- Closes the top of a liquid handler's vertical arm against splashes, holds the cable gland and stores a loose stop pin.
- Housing: 51 mm square outside, corner radius 3, walls 3 mm at front and sides. A solid dovetail runs up the middle of its left side to the top, and stands 3 mm out. Its end has metal for M3 threads at three corners only: front left, front right and rear right, each 4 mm in from both outer faces.
- All positions count from the housing's front left outer corner.
- Gland: M12 x 1.5, thread 6 long, above the motor cable, 21 to the right and 33 back. The cable flexes whenever the arm moves.
- Stop pin: an M4 x 50 cap screw, threaded right up to its head, which users take out with a 3 mm key. It hangs into the housing beside the motor, whose left face is 11.9 from the datum.
- The motor's encoder ends 10.5 below the housing's top.
- Wiped with 70% ethanol; 5 to 40 °C.
- Quantity: 400 a year.

This is a lid with two threads in it, so a plain 4 mm plate does the job. It is milled from 6061, drilled and tapped from above, then faced and anodised. The outline repeats the housing's 51 mm square with its 3 mm corners, which leaves only the dovetail's end, 3 mm wide, as a ledge to wipe round.

Three countersunk M3 screws hold it, at the corners where the housing has metal for them.

The gland screws straight into an M12 thread, so no nut is needed above the encoder. Its thread ends 2 mm below the cap, still 8.5 mm clear of the encoder.

The stop pin's M4 thread goes right through, which gives nearly six turns at 0.7 mm pitch. I put it 7 mm from the left side. There the hanging pin passes 2 mm from the housing's wall and 2.9 mm from the motor. While the pin is out and in use, its hole would stand open and let splashes in beside the motor. So a stainless M4 x 6 cap screw, threaded up to its head like the pin, comes with the cap and closes the hole for that time. It ends 2 mm below the cap, takes the same 3 mm key, and is kept with the key while the pin is parked.

The model, in FreeCAD:

```python
"""Z cap. The housing's front left outer corner is at X -15, Y 0, and its top at Z 389."""

import FreeCAD as App
import Part
from FreeCAD import Vector

DOWN, UP = Vector(0, 0, -1), Vector(0, 0, 1)
CLEARANCE = {3: 3.4, 4: 4.5, 5: 5.5}
Z_LEFT, Z_SIDE, Z_L, Z_CORNER = -15, 51, 389, 3
Z_PORTS = [(-11, 4), (32, 4), (32, 47)]
Z_CAP_T, GLAND_AT = 4, (6, 33)
PIN_D = 4
PIN_PARK = (-8, 22)  # an M4 x 6 cap screw closes this hole while the pin is out


def drill(way, points, d, depth):
    """Holes into a face that looks along way."""
    return [Part.makeCylinder(d / 2, depth, p - way * depth, way) for p in points]


def clear(way, points, m, grip):
    """Clearance holes, countersunk for the heads."""
    sink = 1.12 * m
    heads = [Part.makeCone(0, sink, sink, p - way * sink, way) for p in points]
    return drill(way, points, CLEARANCE[m], grip) + heads


cap = Part.makeBox(Z_SIDE, Z_SIDE, Z_CAP_T, Vector(Z_LEFT, 0, Z_L))
cap = cap.makeFillet(Z_CORNER, [e for e in cap.Edges if abs(e.Length - Z_CAP_T) < 1e-6])

top = Z_L + Z_CAP_T
holes = drill(DOWN, [Vector(*GLAND_AT, Z_L)], 12, Z_CAP_T)
holes += clear(UP, [Vector(x, y, top) for x, y in Z_PORTS], 3, Z_CAP_T)
holes += drill(UP, [Vector(*PIN_PARK, top)], PIN_D, Z_CAP_T)
for hole in holes:
    cap = cap.cut(hole)

result = cap.removeSplitter()
Part.show(result)
```
